In a geared model servo, a hardened 2.515 mm pin carries two gears above an aluminium deck, and this piece anchors the pin's foot in an 8 mm hole. Taking the hole's mouth as zero, the hole runs through to 4.2 mm below, where a motor space begins, and the lower gear, 25.2 mm across, runs at up to 2,700 rpm with its underside 0.4 mm above. At stall the pin pushes sideways on its foot with 600 N; 1,500 are needed a year.

Aluminium under a thin pin is the problem: 600 N on 2.5 x 3.8 mm is 63 MPa on average, and more at the edge as the pin tilts. A sleeve that fills the 8 mm hole spreads the same force to 600 / (8 x 3.8) = 20 MPa.

I turn it from 42CrMo4, which takes the pin's edge pressure, and ream the bore to 2.5 mm, so the pin is a light press. The outside is 8.03 mm, a press in the deck. The sleeve reaches 3.8 mm down and stays 0.4 mm clear of the motor space.

A flange 9.5 mm wide and 0.4 mm thick does two jobs. It stops the sleeve at the right depth, and its upper face is the steel track on which the lower gear runs, so the gear never rubs on the deck. Small chamfers at both ends help the pin and the sleeve in.

The part in build123d (millimetres):

```python
"""Pin seat. The lower gear runs on its flange.

z = 0 is the sleeve's lower end, 3.8 mm below the hole's mouth. Names in _Z are heights above the servo's underside; BOSS_Z is the hole's mouth.
"""

from build123d import *

CENTRE_PIN_D = 2.5
CENTRE_PIN_L = 18
PIN_TOP_Z = 51.9
PRESS = 0.03
BOSS_Z = 37.7
PIN_SEAT_D, PIN_SEAT_FLANGE_D = 8, 9.5  # a steel bush spreads the centre pin's 600 N into the deck
TOOTH_CHAMFER = 0.15
FIRST_Z = 38.1
PIN_SEAT_Z = PIN_TOP_Z - CENTRE_PIN_L
UP = (Align.CENTER, Align.CENTER, Align.MIN)

with BuildPart() as seat:
    Cylinder((PIN_SEAT_D + PRESS) / 2, BOSS_Z - PIN_SEAT_Z, align=UP)
    with Locations((0, 0, BOSS_Z - PIN_SEAT_Z)):
        Cylinder(PIN_SEAT_FLANGE_D / 2, FIRST_Z - BOSS_Z, align=UP)
    Hole(CENTRE_PIN_D / 2)
    ends = seat.edges().filter_by(GeomType.CIRCLE).group_by(Axis.Z)
    chamfer(ends[0] + ends[-1], TOOTH_CHAMFER)

result = seat.part
```
